This is the top member of a four-bar prosthetic knee. Datum: the front axle's centre; x back, z up.

- Front axle: 10 mm, keyed here against turning but free to float endwise; thrust washers bear on faces 32 mm apart.
- Rear axle: at x 16.5, z -9, turning here in two flanged bushes, 12 mm outside and 5.5 mm long. The rear link between them is 18 mm wide, its head 8.5 mm in radius. Outside each bush's 1 mm flange, a 15 mm washer and a screw head stand out 3.9 mm.
- Above: standard pyramid, dome radius 22 mm, centred at z -5.
- Straight stop: a 16 mm bumper, 8 mm high, with a 16.3 mm foot that is pressed in, its floor centred at x -4.7, z -19.3, facing back and 15 degrees down; 1.6 kN.
- Bent stop: after 159 degrees of relative turn, the link's ramp, a plane through the rear axle leaning 6 degrees back, 13 to 18 mm above it; about 10 kN.
- Kneecap: M3 screw at x -12, z -5 on a face leaning 6 degrees, peg 9.5 mm below.

The front links' inner faces stand 39 mm apart. Toe load: 95 Nm. 400 a year.

Two stops, a fork and a pyramid in one lump make costly milling, so I investment cast it in stainless 420, then machine, harden and grind the bores. Hardness also serves the pyramid and the 10 kN stop.

The body is 30 mm wide, with 16 mm bosses standing 1 mm proud on each side for the thrust washers. A fork 18.5 mm wide takes the rear link and leaves cheeks of 5.75 mm for the bushes. Their outer faces are recessed 1.2 mm, which keeps washers and screw heads clear of the front links.

The fork's front wall holds the bumper in a pocket 3 mm deep, so the other 5 mm can bulge. The end of its roof is the bent stop, cut in line with the ramp so that they meet on a face, not an edge.

An M4 set screw from the front, locked a hair off the axle's flat, keys the front axle yet lets it float, and the kneecap hides it.

The part in build123d (millimetres):

```python
"""Upper body."""

import math
from build123d import *

UP = (Align.CENTER, Align.CENTER, Align.MIN)
COARSE = {2.5: 0.45, 3: 0.5, 4: 0.7, 5: 0.8, 6: 1, 8: 1.25, 10: 1.5}  # pitches
BLEND = 0.6  # inside corners of castings


def polar(r, angle, z=0.0):
    return Vector(r * math.cos(math.radians(angle)), r * math.sin(math.radians(angle)), z)


def tan(angle):
    return math.tan(math.radians(angle))


def core(d, pitch=None):
    """The tap drill of a metric thread."""
    return round(d - (pitch or COARSE[d]) + 0.01, 1) if d > 3 else d - COARSE[d]


def heading(v):
    return math.degrees(math.atan2(v.Y, v.X))


DOME_R = 22
PYRAMID_W, PYRAMID_ANGLE, PYRAMID_CORNER, ROOT_CORNER, ROOT_FILLET = 16, 14, 4.4, 1.5, 1.2
PYRAMID_ROOT, PYRAMID_TOP = 20, 31.5  # from the dome's centre
LOWER_FRONT, LOWER_REAR, UPPER_FRONT, UPPER_REAR = Vector(-16, 0), Vector(7.5, 0), Vector(0, 42), Vector(16.5, 33)
FLEXION = 110
FRONT_L, REAR_L = (UPPER_FRONT - LOWER_FRONT).length, (UPPER_REAR - LOWER_REAR).length
FRONT_ANGLE, REAR_ANGLE = heading(UPPER_FRONT - LOWER_FRONT), heading(UPPER_REAR - LOWER_REAR)


def link_swing(flexion):
    """How far the front and the rear link have swung forward at that flexion."""
    top = (UPPER_REAR - UPPER_FRONT).rotate(Axis.Z, -flexion)
    reach = LOWER_REAR - top - LOWER_FRONT
    front = heading(reach) + math.degrees(math.acos((FRONT_L**2 + reach.length**2 - REAR_L**2) / (2 * FRONT_L * reach.length)))
    return front - FRONT_ANGLE, heading(LOWER_FRONT + polar(FRONT_L, front) + top - LOWER_REAR) - REAR_ANGLE


BODY_W, HUB_W, FORK_W = 30, 32, 18.5
CHEEK_R = 9.5
TOP_HUB = 16
UPPER_DOME, UPPER_RIM_D, UPPER_TOP = -5, 32, 9  # from the upper front axle
UPPER_BACK, UPPER_WAIST, UPPER_HEEL = (11, UPPER_TOP), (12.5, 2), (18, 0)
NOSE_GAP, NOSE_L, NOSE_T, NOSE_FRONT_L = 10.5, 25, 10, 16  # the nose's cheeks stand so far before the rear link's centre line
REAR_W, REAR_T, REAR_R = 18, 13, 8.5
AXLE_D = 10
BUSH_D = 12
BUSH_MOUTH = 12.6
SINK = 1.2  # recesses in the outer faces
WASHER_D = 15
WASHER_GAP = 0.4
REAR_FACE = BODY_W / 2
LOCK_SCREW = 4
KNEECAP_AT, KNEECAP_LEAN = Vector(-12, -5), 6
PEG_Y = -9.5
PEG_HOLE = 3.3
PEG_DEPTH = 3
KNEECAP_M, KNEECAP_THREAD, KNEECAP_DRILLED = 3, 5.5, 7
UPPER_LOCK_WAY = 180 - KNEECAP_LEAN
STOP_DOWN = 15.5
STOP_FACE = 9.7
BUMPER_D = 16
BUMPER_H = 8
BUMPER_SEAT = 3
FORK_FRONT, FORK_ROOF = STOP_FACE + BUMPER_H - BUMPER_SEAT, -10  # the room in which it bulges: before the link's centre line, and from the upper front axle
RAMP_R = 18
RAMP_ANGLE = 30
HEEL_GAP = 0.3
SIDE = Plane.XZ  # sketches of the side view; its normal points to -y


def turned(profile):
    """Half the section of a turned profile, closed along the axis."""
    points = [(d / 2, z, *arc) for d, z, *arc in profile]
    points = [(0, points[0][1])] * bool(points[0][0]) + points + [(0, points[-1][1])] * bool(points[-1][0])
    with BuildSketch(SIDE) as sketch:
        with BuildLine():
            for a, b in zip(points, points[1:] + points[:1]):
                RadiusArc(a[:2], b[:2], b[2]) if len(b) > 2 else Line(a[:2], b[:2])
        make_face()
    return sketch.sketch


def blind(d, depth, drilled=None, z=0.0, way=-1, point=140):
    """The profile of a blind hole that begins at z; a tapped one is drilled deeper than its thread."""
    steps = [(d, 0), (d, depth)] + ([(core(d), depth), (core(d), drilled)] if drilled else [])
    steps.append((0, steps[-1][1] + steps[-1][0] / 2 / tan(point / 2)))
    return [(across, z + way * deep) for across, deep in steps]


def drilled_at(plane, profile):
    return plane * Solid.revolve(turned(profile).face(), 360, Axis.Z)


def in_side(at, way, y=0.0):
    """A plane at a point of the side view, whose normal points that way in it."""
    out = polar(1, way)
    return Plane((at.X, y, at.Y), x_dir=(0, 1, 0), z_dir=(out.X, 0, out.Y))


def rounded(corners):
    """An outline through (x, y, corner radius)."""
    with BuildSketch() as sketch:
        add(Face(Wire.make_polygon([c[:2] for c in corners])))
        for x, y, r in corners:
            if r:
                fillet(sketch.vertices().sort_by_distance((x, y, 0))[0], r)
    return sketch.sketch


def pyramid(rim_d, rim_z):
    """Dome and pyramid about the dome's centre, standing on a round rim."""
    root = PYRAMID_W - 2 * (PYRAMID_TOP - PYRAMID_ROOT) * tan(PYRAMID_ANGLE)
    edge, crown = (math.sqrt(DOME_R**2 - d**2 / 4) for d in (rim_d, root / 2))
    with BuildPart() as part:
        for z, width, corner in ((PYRAMID_ROOT, root, ROOT_CORNER), (PYRAMID_TOP, PYRAMID_W, PYRAMID_CORNER)):
            with BuildSketch(Plane.XY.offset(z)):
                RectangleRounded(width, width, corner)
        loft(ruled=True)
        revolve(turned([(rim_d, rim_z), (rim_d, edge), (root / 2, crown, -DOME_R)]), Axis.Z)
        fillet(part.edges().filter_by_position(Axis.Z, PYRAMID_ROOT, DOME_R), ROOT_FILLET)
    return part.part


def bush_seat(washer, thickness):
    """The profile of a bush's seat and its washer's recess, from the outer face inward."""
    return [(washer + WASHER_GAP, 1), (washer + WASHER_GAP, -SINK), (BUSH_MOUTH, -SINK), (BUSH_D, (BUSH_D - BUSH_MOUTH) / 2 - SINK), (BUSH_D, -thickness - 0.1)]


def cheek_seat():
    return bush_seat(WASHER_D, (BODY_W - FORK_W) / 2)


def pivot_end(at, face, side):
    return Plane((at.X, side * face, at.Y), x_dir=(1, 0, 0), z_dir=(0, side, 0))


def beside_rear_link(down, ahead, swing=0.0):
    """In the upper body: the point so far down the rear link and so far before it, once the link has swung by that much."""
    return UPPER_REAR - UPPER_FRONT + Vector(-down, ahead).rotate(Axis.Z, REAR_ANGLE + swing)


def kneecap_face():
    return Location(in_side(KNEECAP_AT, UPPER_LOCK_WAY)) * Rot(0, 0, 180)


def bumper_floor():
    """In the upper body: the floor of the bumper's pocket, with its normal toward the rear link."""
    return in_side(beside_rear_link(STOP_DOWN, STOP_FACE + BUMPER_H), REAR_ANGLE - 90)


def upper_fork():
    """The gap for the rear link. Its front wall carries the bumper, and the end of its roof is the flexion stop."""
    folded, back = FLEXION + link_swing(FLEXION)[1], REAR_T / 2 + HEEL_GAP
    low, tip = beside_rear_link(NOSE_L + 4, FORK_FRONT), polar(RAMP_R + 1, RAMP_ANGLE)
    high, corner = beside_rear_link(tip.X, -tip.Y, folded), low + Vector(1 / tan(REAR_ANGLE), 1) * (FORK_ROOF - low.Y)
    with BuildPart() as gap:
        with BuildSketch(SIDE):
            corners = [low, Vector(2 * BODY_W, low.Y), Vector(2 * BODY_W, high.Y), high, beside_rear_link(back / tan(RAMP_ANGLE), -back, folded), beside_rear_link(0, -back, folded),
                       Vector(beside_rear_link(0, -back, folded).X, FORK_ROOF), corner]
            add(rounded([(at.X, at.Y, 1.5 * (at == corner)) for at in corners]))
            with Locations(UPPER_REAR - UPPER_FRONT):
                Circle(REAR_R + 0.4)
        extrude(amount=FORK_W / 2, both=True)
        fillet([e for e in gap.edges() if abs(e.center().Y) > 1 and low.Y + 1 < e.center().Z < 0 and e.center().X < BODY_W], BLEND)
    return gap.part


def upper_casting(stock=0.0):
    rear = UPPER_REAR - UPPER_FRONT
    brow = (KNEECAP_AT.X + (UPPER_TOP - KNEECAP_AT.Y) * tan(KNEECAP_LEAN), UPPER_TOP)
    chin = KNEECAP_AT + polar(NOSE_FRONT_L, UPPER_LOCK_WAY + 90)
    jaw, nose, throat = beside_rear_link(NOSE_L, NOSE_GAP + NOSE_T), beside_rear_link(NOSE_L, NOSE_GAP), beside_rear_link(9, NOSE_GAP)
    outline = [(*brow, 0), (chin.X, chin.Y, 2), (jaw.X, jaw.Y, 2), (nose.X, nose.Y, 0), (throat.X, throat.Y, 3), (rear.X, rear.Y - CHEEK_R + 0.5, 0), (rear.X + 4, rear.Y, 0),
               (*UPPER_HEEL, 0), (*UPPER_WAIST, 3), (*UPPER_BACK, 0)]
    with BuildPart() as body:
        with BuildSketch(SIDE):
            add(rounded(outline))
            with Locations(rear):
                Circle(CHEEK_R)
        extrude(amount=BODY_W / 2, both=True)
        with Locations((0, 0, UPPER_TOP)):  # the heel
            Box(rear.X + 4, REAR_W, UPPER_TOP - rear.Y, align=(Align.MIN, Align.CENTER, Align.MAX))
        for side in (-1, 1):
            add(drilled_at(pivot_end(Vector(0, 0), BODY_W / 2, side), [(TOP_HUB + 2 * BLEND, 0), (TOP_HUB, BLEND, BLEND), (TOP_HUB, (HUB_W - BODY_W) / 2 + stock)]))
        add(Pos(0, 0, UPPER_DOME) * pyramid(UPPER_RIM_D, UPPER_TOP - UPPER_DOME))
        add(upper_fork(), mode=Mode.SUBTRACT)
    return body.part


with BuildPart() as body:
    add(upper_casting())
    with Locations(SIDE):
        Cylinder(AXLE_D / 2, HUB_W, mode=Mode.SUBTRACT)
    for side in (-1, 1):
        add(drilled_at(pivot_end(UPPER_REAR - UPPER_FRONT, REAR_FACE, side), cheek_seat()), mode=Mode.SUBTRACT)
    with Locations(in_side(Vector(0, 0), UPPER_LOCK_WAY)):
        Cylinder(LOCK_SCREW / 2, BODY_W / 2, align=UP, mode=Mode.SUBTRACT)
    with Locations(bumper_floor()):
        Cylinder(BUMPER_D / 2, BUMPER_SEAT + 1, align=UP, mode=Mode.SUBTRACT)
    add(drilled_at(kneecap_face(), blind(KNEECAP_M, KNEECAP_THREAD, KNEECAP_DRILLED, point=118)), mode=Mode.SUBTRACT)
    add(drilled_at(kneecap_face() * Pos(0, PEG_Y), blind(PEG_HOLE, PEG_DEPTH, point=118)), mode=Mode.SUBTRACT)

result = body.part
```
